A table-top oven has a floor of 1 mm sheet and two pairs of splayed legs that screw on from below. Under each pair a cross member must take the leg loads and spread them into that floor.

- Datum: the middle of the member, on the floor's underside.
- Each leg has a plate 80 x 56 x 3 mm with two M5 x 10 screws, 126 mm out from the middle and 36 mm apart, on 0.6 mm washers. The buyer fits them with a screwdriver only.
- The front floor has a hollow rib, 30 mm wide, running along the member within 19 mm of its centreline; nothing can be welded there.
- Nor can anything be welded at the front beyond 190 mm from the middle, where the floor turns up, or at the rear from 77 to 93 mm out, where a hollow runner crosses the member on each side.
- The body is 454 mm wide; stay inside it.
- Worst load: 100 N upwards on one foot, 300 mm out from the middle.
- Warm, outdoors. The same piece serves front and rear: 100,000 a year.

The screws need captive nuts and the nuts need room above them, so I use a hat section: two flanges welded to the floor and a crown below that takes the leg plates.

The crown is 62 mm wide, which puts the flanges 31 to 44 mm from the centreline, clear of the rib. The depth is 10 mm. An M5 x 10 screw reaches 10 - 3 - 0.6 = 6.4 mm above the plate, so its tip stays 3.6 mm below the floor. The four 6 mm holes take flange weld nuts inside the crown.

For strength, suppose that nothing relieves the member before its middle: 100 N x 300 mm = 30 N·m. The section modulus in 1.2 mm sheet is about 284 mm³, so the stress is 106 MPa. DC01 yields at 140 MPa or more.

It is 440 mm long, so the whole leg plate bears on it. The flanges are welded only where the floor is flat; at the front, the last 30 mm at each end hang free. A constant section at 100,000 a year suits roll forming, with the holes punched in the coil. Stove paint goes on with the body.

CAD program (CadQuery, mm):

```python
"""Leg beam, drawn upside down: z = 0 is the floor's underside, and z runs down from it."""

import cadquery as cq

STOUT = 1.2
BEAM_L, BEAM_W, BEAM_CROWN, BEAM_DEPTH = 440, 88, 62, 10
LEG_SCREW_X = 126
LEG_SCREWS = 36
NUT_HOLE = 6


def mirrored(half):
    """Points of the right half, then those of the left half, in one run."""
    return half + [(-x, y) for x, y in reversed(half) if x]


def hat(width, crown, rise, base):
    """Line of a hat section whose two flanges lie at the height base."""
    return mirrored([(width / 2, base), (crown / 2, base), (crown / 2, rise)])


def bends(body, *heights):
    """Long edges of the bends that lie at these heights."""
    return body.edges("|X").filter(
        lambda e: abs(e.Center().y) < BEAM_W / 2 - STOUT
        and any(abs(e.Center().z - z) < 0.01 for z in heights)
    )


TOP_LINE = hat(BEAM_W, BEAM_CROWN, BEAM_DEPTH, STOUT)
UNDER_LINE = hat(BEAM_W, BEAM_CROWN - 2 * STOUT, BEAM_DEPTH - STOUT, 0)

# Ties a pair of splayed legs together under the thin floor, and houses their nuts
beam = (
    cq.Workplane("YZ")
    .polyline(TOP_LINE + UNDER_LINE[::-1])
    .close()
    .extrude(BEAM_L / 2, both=True)
)

# The sheet bends with an inner radius of its own thickness
beam = bends(beam, 0, BEAM_DEPTH).fillet(2 * STOUT)
beam = bends(beam, STOUT, BEAM_DEPTH - STOUT).fillet(STOUT)

beam = (
    beam.faces(">Z")
    .workplane(origin=(0, 0, 0))
    .rarray(2 * LEG_SCREW_X, LEG_SCREWS, 2, 2)
    .hole(NUT_HOLE)
)

result = beam
```
